Portable racks hold up to 52 glass tubes of acid reagent or samples, or pipette tips. Design the side wall; each rack has two, and we need 1,200 a year.

The wall joins a floor plate to a top plate, 74 mm apart. Zero is the floor plate's upper face at mid-length. The floor is 8 mm thick and 350 mm long, the top 5 mm thick. Both have four notches in each long edge, 8.3 mm long, 4 mm deep, at 95 mm pitch about the middle.

At each end a handle bar, 8 mm thick and 18 mm high, lies directly under the top plate, with its outer face 214 mm from the middle. It has an 8 mm high tenon at mid-height that enters your wall. The rack sinks into a pit 358 mm long, whose rim is 39 mm above zero.

A full rack weighs 2.3 kg, and someone will lift it level by one handle. Staff want to see the tubes and rinse the rack.

Polypropylene resists the acid and can be hot-air welded, so I cut the wall from 4 mm PP sheet by laser. That suits a flat shape with many openings and needs no tool.

Four tabs above and below, 8 mm long and 5 mm high, drop into the plates' notches and locate everything for welding. Three windows of 80 x 46 mm show the tubes and let water through. They leave 15 mm posts between them.

The lower part is 344 mm long and fits the pit. From 56 mm upward the wall runs out into horns, 18 mm high, that end at ±214 mm. They pass 17 mm over the pit's rim. A slot in each end takes the handle's tenon, and 8 mm radii ease the inner corners.

Lifted by one handle, each horn takes 23 x 206 / 2 = 2,370 N mm beside the slot. On 18 x 4 mm that is 11 MPa, about a third of PP's yield, even without the top plate's help.

The part in CadQuery (millimetres):

```python
"""Rack side."""

import cadquery as cq

SIDES = (-1, 1)
RACK_L = 350
RACK_SIDE_T = 4
RACK_SIDE_H = 74
RACK_TOP_T = 5
RACK_TAB_L, RACK_TAB_PITCH, RACK_TABS = 8, 95, 4  # tabs of the sides locate floor and top for welding
RACK_GRIP = 42
RACK_GRIP_T = 8
HORN_H = 18
HORN_Y = RACK_L / 2 + RACK_GRIP - 3
RACK_WINDOW = (80, 46)

half, under = RACK_L / 2 - 3, RACK_SIDE_H - HORN_H
outline = [
    (-half, 0), (half, 0), (half, under), (HORN_Y, under),
    (HORN_Y, RACK_SIDE_H), (-HORN_Y, RACK_SIDE_H), (-HORN_Y, under), (-half, under),
]
side = (
    cq.Workplane("YZ")
    .polyline(outline).close()
    .extrude(RACK_SIDE_T / 2, both=True)
    .edges("|X")
    .edges(cq.selectors.BoxSelector((-RACK_SIDE_T, -half - 1, under - 1), (RACK_SIDE_T, half + 1, under + 1)))
    .fillet(8)
)

tabs = (
    cq.Workplane("YZ", origin=(0, 0, RACK_SIDE_H / 2))
    .rarray(RACK_TAB_PITCH, 1, RACK_TABS, 1)
    .rect(RACK_TAB_L, RACK_SIDE_H + 2 * RACK_TOP_T)
    .extrude(RACK_SIDE_T / 2, both=True)
)
windows = (
    cq.Workplane("YZ", origin=(0, 0, RACK_SIDE_H / 2))
    .rarray(RACK_TAB_PITCH, 1, RACK_TABS - 1, 1)
    .rect(*RACK_WINDOW)
    .extrude(RACK_SIDE_T, both=True)
    .edges("|X").fillet(10)
)
notches = (  # for the grips' tenons
    cq.Workplane("YZ")
    .pushPoints([(s * HORN_Y, RACK_SIDE_H - HORN_H / 2) for s in SIDES])
    .rect(2 * RACK_GRIP_T, RACK_TAB_L + 0.3)
    .extrude(RACK_SIDE_T, both=True)
)

result = side.union(tabs).cut(windows).cut(notches)
```
